The pump of a drinks machine looks out of the end of its box, with its hose spigots outside. This part is that end wall.

- Datum: the wall's middle, y up.
- Pump: 27 mm across, 64 g, centred at (0, −8.5). Two ears rest on the wall's outer face, with M2 holes 16 mm above and below the pump's centre.
- The long sides' inner faces are at x ±15, with slots for 10 mm tabs at y ±26.
- Floor and top, 3 mm thick, have their outer faces at y ±37.5. Each has a notch 10.3 mm wide and 3 mm deep at x 0.
- An M3 x 10 screw comes up through the floor at x −9. It must hold the wall upright before the sides are on.
- Hoses are pushed onto the pump by hand.
- 300 a year.

The pump slides in from outside until its ears rest on the wall, so a push on the hoses goes straight into the plate. The wall is 3 mm ABS, laser-cut, and its 27.2 mm hole leaves 0.1 mm round the pump.

In a wall 30 mm wide that hole leaves only 1.4 mm on each side, the weak spot of this part. The closed box backs it up: the long sides lie against those edges, and tabs at y ±26 hold the wall above and below the pump. Before that, it should be handled with care.

Tabs also enter floor and top, with corners cut by 0.8 mm to lead in. For the floor's screw, a slot runs up from the lower edge to a pocket of 5.7 x 2.6 mm. An M3 nut slips in sideways there and can't turn.

The model, in CadQuery:

```python
"""Box front."""

import cadquery as cq

SHEET = 3  # black ABS
M2_HOLE, M3_HOLE = 2.2, 3.2
TAB = 10
TAB_LEAD = 0.8
T_SLOT_L, NUT_SEAT, NUT_POCKET = 8, 3, (5.7, 2.6)
BOX_INSIDE, BOX_SIDE, BOX_RIM = 30, (82, 81), 3
BOX_H = BOX_SIDE[1] - 2 * BOX_RIM
WALL_TAB_PITCH = 52
WALL_BOLT_X = -9  # an end wall is screwed to the floor here
PUMP_Z = -8.5
PUMP_D = 27
PUMP_EARS = 32


def t_slot():
    """Room for a screw and its nut, up from a plate's edge."""
    nut = (
        cq.Workplane("XY", origin=(0, NUT_SEAT, 0))
        .box(*NUT_POCKET, SHEET, centered=(True, False, False))  # ISO 4032 M3
    )
    return (
        cq.Workplane("XY")
        .box(M3_HOLE, T_SLOT_L, SHEET, centered=(True, False, False))
        .union(nut)
    )


def side_tabs():
    """A tab into each side of the pump box, its corners cut to lead in."""
    return (
        cq.Workplane("XY")
        .box(BOX_INSIDE + 2 * SHEET, TAB, SHEET, centered=(True, True, False))
        .edges("|Z")
        .chamfer(TAB_LEAD)
    )


def box_wall():
    """End wall of the pump box: two tabs to each side, one up and one down, and a nut that holds it upright on the floor."""
    tabs, slot = side_tabs(), t_slot()
    return (
        cq.Workplane("XY")
        .box(TAB, BOX_H, SHEET, centered=(True, True, False))
        .edges("|Z")
        .chamfer(TAB_LEAD)
        .union(
            cq.Workplane("XY").box(
                BOX_INSIDE, BOX_H - 2 * SHEET, SHEET, centered=(True, True, False)
            )
        )
        .union(tabs.translate((0, WALL_TAB_PITCH / 2, 0)))
        .union(tabs.translate((0, -WALL_TAB_PITCH / 2, 0)))
        .cut(slot.translate((WALL_BOLT_X, SHEET - BOX_H / 2, 0)))
    )


front = (
    box_wall()
    .faces(">Z")
    .workplane(origin=(0, PUMP_Z, SHEET))
    .hole(PUMP_D + 0.2)
    .pushPoints([(0, -PUMP_EARS / 2), (0, PUMP_EARS / 2)])
    .hole(M2_HOLE)
)

result = front
```
